Design the nozzle holder that spans the push handle of a hose cart. Datum: the holder's centre, on the front of the handle.

- Two handle tubes, 28.6 mm across, stand at 135 mm either side and lean back 13.5° from vertical. They are straight for 100 mm above and below the datum.
- M6 screws pass through the tubes at 44 mm above and below the datum.
- Four nozzles stand upright in rubber grommets. Each grommet needs a 15 mm hole and has a 21 mm flange.
- Pushing a nozzle home takes about 50 N.

It gets rained on and knocked. We build 3,000 carts a year, one holder each.

Pressed sheet suits a wide, light part at this volume. I use 1.2 mm drawing steel, powder coated.

The face is 228 mm wide and 154 high. Ears widen it to 288 mm over the middle 122 mm, so that they lie on the tubes and take the four screws. Above and below the ears the sheet is narrow enough to fold back between the tubes, which are 241 mm apart inside.

The top folds back into a 38 mm shelf, angled to lie level on the leaning handle. Its four holes are 56 mm apart. A 50 N push acting 20 mm out on 56 mm of shelf gives about 75 MPa, which the sheet takes.

The bottom edge has a 9 mm lip. A recess 226 x 126 mm and 5 mm deep stiffens the flat face; its 45° walls and 3 mm radii keep the draw shallow. The holes are pierced after forming.

The model, in FreeCAD:

```python
"""Panel."""

from math import cos, radians, sin, tan

import FreeCAD as App
import Part
from FreeCAD import Vector

M6_HOLE = 6.6
POST_X = 135
LEAN = 13.5
PANEL_T = 1.2
PANEL_W = 228
PANEL_H = 154
PANEL_SCREWS = 88
PANEL_EARS_W, PANEL_EARS_H, PANEL_LIP, PANEL_BEND = 288, 122, 9, 4
RECESS_W, RECESS_H, RECESS_R, RECESS_DEPTH = 226, 126, 16, 5
SHELF, NOZZLES, NOZZLE_PITCH, NOZZLE_BACK, GROMMET_HOLE = 38, 4, 56, 20, 15


PANEL_HOLES = [(i * POST_X, j * PANEL_SCREWS / 2) for i in (1, -1) for j in (1, -1)]
SHELF_PLANE = App.Placement(
    Vector(0, (PANEL_H - PANEL_T) / 2, PANEL_T / 2), App.Rotation(Vector(1, 0, 0), LEAN - 90)
)  # level, y rearward


def edges_at(shape, z):
    """The edges with all their ends at height z."""
    return [e for e in shape.Edges if all(abs(v.Z - z) < 0.001 for v in e.Vertexes)]


def recess(z, inset):
    """A tapered block, sunk from height z."""
    width, height = RECESS_W - 2 * inset, RECESS_H - 2 * inset
    bottom = z - RECESS_DEPTH
    # 1 mm of straight wall stands above z
    block = Part.makeBox(width, height, RECESS_DEPTH + 1, Vector(-width / 2, -height / 2, bottom))
    block = block.makeFillet(RECESS_R - inset, [e for e in block.Edges if e.BoundBox.ZLength > 1])
    return block.makeChamfer(RECESS_DEPTH, edges_at(block, bottom))


def panel_form(width, lip=PANEL_LIP, shelf=SHELF):
    """The panel as pressed, before it is trimmed and pierced."""
    edge, mid = (PANEL_H - PANEL_T) / 2, PANEL_T / 2
    back = SHELF_PLANE.multVec(Vector(0, shelf, 0))
    dy, dz = mid * cos(radians(LEAN)), mid * sin(radians(LEAN))
    miter = mid * tan(radians((90 - LEAN) / 2))
    section = [
        (-edge - mid, -lip),
        (-edge - mid, PANEL_T),
        (edge + miter, PANEL_T),
        (back.y + dy, back.z + dz),
        (back.y - dy, back.z - dz),
        (edge - miter, 0),
        (-edge + mid, 0),
        (-edge + mid, -lip),
    ]
    outline = Part.makePolygon([Vector(-width / 2, y, z) for y, z in section + section[:1]])
    form = Part.Face(outline).extrude(Vector(width, 0, 0))
    # the bends, inside and then outside
    for z, radius in ((0, PANEL_BEND - mid), (PANEL_T, PANEL_BEND + mid)):
        bends = [e for e in edges_at(form, z) if e.BoundBox.XLength > 1]
        form = form.makeFillet(radius, bends)

    form = form.fuse(recess(0, 0)).cut(recess(PANEL_T, PANEL_T * tan(radians(22.5)))).removeSplitter()
    for z, radius in ((-RECESS_DEPTH, 3 + PANEL_T), (PANEL_T - RECESS_DEPTH, 3), (0, 3), (PANEL_T, 3 + PANEL_T)):
        creases = [
            e
            for e in edges_at(form, z)
            if abs(e.CenterOfMass.x) < RECESS_W / 2 + 1 and abs(e.CenterOfMass.y) < RECESS_H / 2 + 1
        ]
        form = form.makeFillet(radius, creases)
    return form


x, y, cut = PANEL_W / 2, PANEL_EARS_H / 2, 12
panel = panel_form(PANEL_EARS_W)
corner = [(x, PANEL_H), (x, y + cut), (x + cut, y), (PANEL_EARS_W, y), (PANEL_EARS_W, PANEL_H)]
for i, j in ((1, 1), (1, -1), (-1, 1), (-1, -1)):
    outline = Part.makePolygon([Vector(i * u, j * v, -2 * SHELF) for u, v in corner + corner[:1]])
    panel = panel.cut(Part.Face(outline).extrude(Vector(0, 0, 4 * SHELF)))

screw_holes = [
    Part.makeCylinder(M6_HOLE / 2, 4 * PANEL_T, Vector(u, v, -2 * PANEL_T)) for u, v in PANEL_HOLES
]
nozzle_holes = []
for i in range(NOZZLES):
    start = Vector((i - (NOZZLES - 1) / 2) * NOZZLE_PITCH, NOZZLE_BACK, -PANEL_T)
    hole = Part.makeCylinder(GROMMET_HOLE / 2, 2 * PANEL_T, start)
    nozzle_holes.append(hole.transformed(SHELF_PLANE.toMatrix()))

result = panel.cut(screw_holes).cut(nozzle_holes)
Part.show(result)
```
